- Two of these hold the lower edge of a generator's inverter to a beam in the frame.
- Datum: the bolt's axis where it meets the inverter's back; x points into the inverter, z up.
- Inverter: an M6 bolt comes from its side through a steel collar 11.1 across, and must tighten from that side alone. The housing reaches 15 below the bolt.
- Beam: a level steel top 25.8 wide, its long edges rounded by 3.8, its middle at x = 21, its surface at z = −61. Welding is allowed.
- Behind the inverter's back runs a round duct of 98.5 radius, whose axis lies 70 to one side and 98 above the bolt. The bracket must clear it, on either hand.
- Load: 74 N along x at the bolt, from a 5 g knock.
- Outdoors, in rain.
- 60,000 a year.

The job is a short upright on a foot, so one L-shaped strap does it, stamped from 3.04 DC01 and 36 wide.

The load bends the upright just above the foot: 74 N × 58 mm = 4.3 N m on 36 × 3.04² / 6 = 55.5 mm³, or 77 MPa. Sheet of 1.9 would see about 200 MPa, above the 140 MPa I count on for DC01.

The foot turns toward the inverter, below its housing, and reaches x = 27. It overlaps the beam by 19 mm, 15 of them on the flat, for the weld.

Since nobody holds a nut behind, the 8 mm hole takes the collar of an M6 weld nut. The ear ends 12 above the bolt with corners of 8 radius, which leaves about 5 mm to the duct. The shape is symmetrical, so the same piece serves left and right.

Bare DC01 would rust in the rain, so the bracket is powder-coated together with the frame once it is welded on, with the nut's thread plugged.

The part in CadQuery (millimetres):

```python
"""Inverter bracket. Stands on the bearer."""

import cadquery as cq

SIDES = (-1, 1)
GA11 = 3.04
WELD_HOLE = 8  # takes the centring collar of a DIN 929 M6 weld nut
CROSS_TOP = 85
ENGINE_AT = (-42, 15, 244)
BOX_BACK = 184
BOX_FEET = [(side * 70, -98) for side in SIDES]
BEARER_X = 163
BEARER_HAT = 22
BOX_BRACKET_W = 36
BOX_BRACKET_EAR = 12


def box_bracket(foot, toe):
    """A bent strap that begins with an ear for a weld nut; the origin is on the inverter's back, at the bolt."""
    return (
        cq.Workplane("XZ")
        .polyline([
            (toe, foot),
            (0, foot),
            (0, BOX_BRACKET_EAR),
            (-GA11, BOX_BRACKET_EAR),
            (-GA11, foot - GA11),
            (toe, foot - GA11),
        ])
        .close()
        .extrude(BOX_BRACKET_W / 2, both=True)
        .edges(cq.selectors.NearestToPointSelector((0, 0, foot)))
        .fillet(GA11)
        .edges(cq.selectors.NearestToPointSelector((-GA11, 0, foot - GA11)))
        .fillet(2 * GA11)
        .edges("|X and >Z")
        .fillet(8)
        .cut(cq.Workplane("YZ").circle(WELD_HOLE / 2).extrude(-GA11))
    )


foot, toe = CROSS_TOP + GA11 - ENGINE_AT[2] - BOX_FEET[0][1], BEARER_X + BEARER_HAT / 2 - 5 - ENGINE_AT[0] - BOX_BACK

result = box_bracket(foot, toe)
```
